Four of these gears drive the cranks of a walking toy; that makes 400,000 a year. A child presses them on by hand, with 30 N at most, and must find the mesh easily.

From the gear's axis and its middle plane:
- It has 24 teeth, module 1, 20°, and meshes with an 8-tooth pinion at 16.0 mm centres. The pinion's tip radius is 5.0, root radius 3.0, face 4.8, tooth 1.55 thick on the pitch circle.
- A cross axle, 4.7 mm across with 1.85 ribs, enters from one side almost to the middle plane. A crank's stub of the same section enters from the other side.
- There is 8.0 mm between the beam and the crank's shoulder.

The gear must grip both shafts without play. Torque reaches 28 mN m.

The grip decides the hub. A solid cross hole would be stiff, and small errors in moulding would change the push a lot. I cut four windows round the hole so that the cross opens into them. Four jaws remain, each on a 1.2 mm spoke, and can spring. With the hole 0.02 mm narrower than the ribs, I expect about 20 N.

The hub is 7.8 mm long, so both shafts get nearly half each. The teeth are 4.6 mm wide and bevelled on both faces, which helps them slip into mesh. They are 1.3 mm thick at the pitch circle, leaving about 0.3 mm of backlash.

Load is light: 28 / 12 = 2.3 N, about 3 MPa at the root with all of it on one tip. Between hub and rim a 1.4 mm web with four ribs each side is enough. It is moulded in acetal, gated on a small round pad on one rib.

The model, in FreeCAD:

```python
"""Gear. 24 teeth, bevelled on both faces; a dished web with four ribs each side; the cross hole lies between four jaws on spokes."""

import math
import FreeCAD as App
import Part
from FreeCAD import Vector

PITCH = 8.0
PLAY = 0.1  # every brick stands this far inside its cell
BRICK_W = PITCH - 2 * PLAY
LEAD_IN = 0.3
AXLE_W = 1.85
CROSS_D = 4.8  # usual Technic cross hole; this gear's is cut 6.2 across, out into the windows, and grips only the flanks
GEAR_GRIP = 0.02
CROSS_FILLET = 0.4
MODULE, ROOT_FILLET = 1.0, 0.3  # the fillet in modules
GEAR_TEETH, GEAR_TIP_R, GEAR_ROOT_R, GEAR_TOOTH = 24, 12.8, 10.6, 1.3
GEAR_FACE, GEAR_TIP_FACE, GEAR_WEB = 4.6, 2.6, 1.4
GEAR_BEVEL_R, GEAR_RIM_R, GEAR_HUB_R = 11.2, 8.8, 4.5
WINDOW_R, SPOKE_W = (2.6, 3.6), 1.2  # four windows core the hub out, and let the jaws of its cross hole spring
GEAR_RIBS, GEAR_RIB_W, GEAR_RIB_H, RIB_ANGLE = 4, 0.9, 3.6, 45
RIB_PAD_R, RIB_PAD_D, RIB_PAD_H = 7.0, 1.6, 2.0  # a round pad on one rib
FIT = 0.05  # a small step or overlap
SIDES = -1, 1  # the two flanks of a tooth
ORIGIN, Z = Vector(0, 0, 0), Vector(0, 0, 1)


def polar(radius, degrees):
    return Vector(radius * math.cos(math.radians(degrees)), radius * math.sin(math.radians(degrees)), 0)


def cross_section(across, rib):
    h, end_r = rib / 2, across / 2
    r = CROSS_FILLET + (AXLE_W - rib) / 2
    x = math.sqrt(end_r ** 2 - h ** 2)
    mid = h + r - r / math.sqrt(2)
    quarter = [
        Part.Arc(Vector(x, -h, 0), Vector(end_r, 0, 0), Vector(x, h, 0)).toShape(),
        Part.LineSegment(Vector(x, h, 0), Vector(h + r, h, 0)).toShape(),
        Part.Arc(Vector(h + r, h, 0), Vector(mid, mid, 0), Vector(h, h + r, 0)).toShape(),
        Part.LineSegment(Vector(h, h + r, 0), Vector(h, x, 0)).toShape(),
    ]
    edges = [edge.rotated(ORIGIN, Z, 90 * k) for k in range(4) for edge in quarter]
    return Part.Face(Part.Wire(edges))


def cross_hole(grip, across=CROSS_D):
    """The room of a cross hole through one brick along z, centred, with a lead-in at each mouth."""
    section = cross_section(across, AXLE_W - grip)
    hole = section.translated(Vector(0, 0, -BRICK_W / 2)).extrude(Vector(0, 0, BRICK_W))
    mouths = [Part.makeCone(AXLE_W - LEAD_IN - FIT, AXLE_W - FIT, LEAD_IN,
                            Vector(0, 0, side * (BRICK_W / 2 - LEAD_IN)), Vector(0, 0, side))
              for side in (1, -1)]
    return hole.multiFuse(mouths)


def teeth_section(module, teeth, tip_r, root_r, tooth, first=0.0):
    """20 degree involute teeth, `tooth` thick on the pitch circle, the first one at `first` degrees."""
    pitch_r = module * teeth / 2
    base_r = pitch_r * math.cos(math.radians(20))

    def half(radius):
        unrolled = [math.tan(a) - a for a in (math.acos(base_r / pitch_r), math.acos(min(base_r / radius, 1)))]
        return math.degrees(tooth / 2 / pitch_r + unrolled[0] - unrolled[1])

    radii = [base_r + (tip_r - base_r) * (k / 4) ** 1.5 for k in range(5)]

    # root fillet between the root circle and the radial foot of the flank
    fillet_r = ROOT_FILLET * module
    centre_r = root_r + fillet_r
    foot_r = math.sqrt(centre_r ** 2 - fillet_r ** 2)
    foot = half(root_r)
    turn = math.degrees(math.asin(fillet_r / centre_r))

    edges = []
    for k in range(teeth):
        middle, step = first + k * 360 / teeth, 360 / teeth
        flanks = []  # each from the root up to the tip
        for side in SIDES:
            foot_end = polar(foot_r, middle + side * foot)
            centre = polar(centre_r, middle + side * (foot + turn))
            root_fillet = Part.Arc(polar(root_r, middle + side * (foot + turn)),
                                   centre + polar(fillet_r, middle + side * (foot + 225 + turn / 2)),
                                   foot_end)
            line = Part.LineSegment(foot_end, polar(base_r, middle + side * foot))
            involute = Part.BSplineCurve()
            involute.interpolate([polar(r, middle + side * half(r)) for r in radii])
            flanks.append([root_fillet.toShape(), line.toShape(), involute.toShape()])
        tip = Part.Arc(polar(tip_r, middle - half(tip_r)), polar(tip_r, middle),
                       polar(tip_r, middle + half(tip_r))).toShape()
        root = Part.Arc(polar(root_r, middle + foot + turn), polar(root_r, middle + step / 2),
                        polar(root_r, middle + step - foot - turn)).toShape()
        edges += flanks[0] + [tip] + flanks[1][::-1] + [root]
    return Part.Face(Part.Wire(edges))


def bars(radius, length, width, height):
    """One bar at each rib angle, lying radially and centred at `radius`."""
    bar = Part.makeBox(length, width, height, Vector(radius - length / 2, -width / 2, -height / 2))
    return [bar.rotated(ORIGIN, Z, RIB_ANGLE + k * 360 / GEAR_RIBS) for k in range(GEAR_RIBS)]


section = teeth_section(MODULE, GEAR_TEETH, GEAR_TIP_R, GEAR_ROOT_R, GEAR_TOOTH)
gear = section.translated(Vector(0, 0, -BRICK_W)).extrude(Vector(0, 0, 2 * BRICK_W))

half = [(0, BRICK_W / 2), (GEAR_HUB_R - LEAD_IN, BRICK_W / 2), (GEAR_HUB_R, BRICK_W / 2 - LEAD_IN),
        (GEAR_HUB_R + PLAY, GEAR_WEB / 2), (GEAR_RIM_R - PLAY, GEAR_WEB / 2),
        (GEAR_RIM_R, GEAR_FACE / 2), (GEAR_BEVEL_R, GEAR_FACE / 2), (GEAR_TIP_R + PLAY, GEAR_TIP_FACE / 2)]
points = [Vector(r, 0, z) for r, z in half + [(r, -z) for r, z in reversed(half)]]
body = Part.Face(Part.makePolygon(points + points[:1])).revolve(ORIGIN, Z, 360)
gear = gear.common(body.rotated(ORIGIN, Z, 180 / GEAR_TEETH))  # the seam falls between two teeth

ribs = bars((GEAR_HUB_R + GEAR_RIM_R) / 2, GEAR_RIM_R - GEAR_HUB_R + 1, GEAR_RIB_W, GEAR_RIB_H)
pad = Part.makeCylinder(RIB_PAD_D / 2, RIB_PAD_H, polar(RIB_PAD_R, RIB_ANGLE))
gear = gear.multiFuse(ribs + [pad])

bottom = Vector(0, 0, -BRICK_W)
ring = Part.makeCylinder(WINDOW_R[1], 2 * BRICK_W, bottom).cut(Part.makeCylinder(WINDOW_R[0], 2 * BRICK_W, bottom))
windows = ring.rotated(ORIGIN, Z, RIB_ANGLE).cut(bars(WINDOW_R[0], GEAR_HUB_R, SPOKE_W, 2 * BRICK_W))
gear = gear.cut(windows)
gear = gear.cut(cross_hole(GEAR_GRIP, sum(WINDOW_R)))

result = gear
Part.show(result)
```
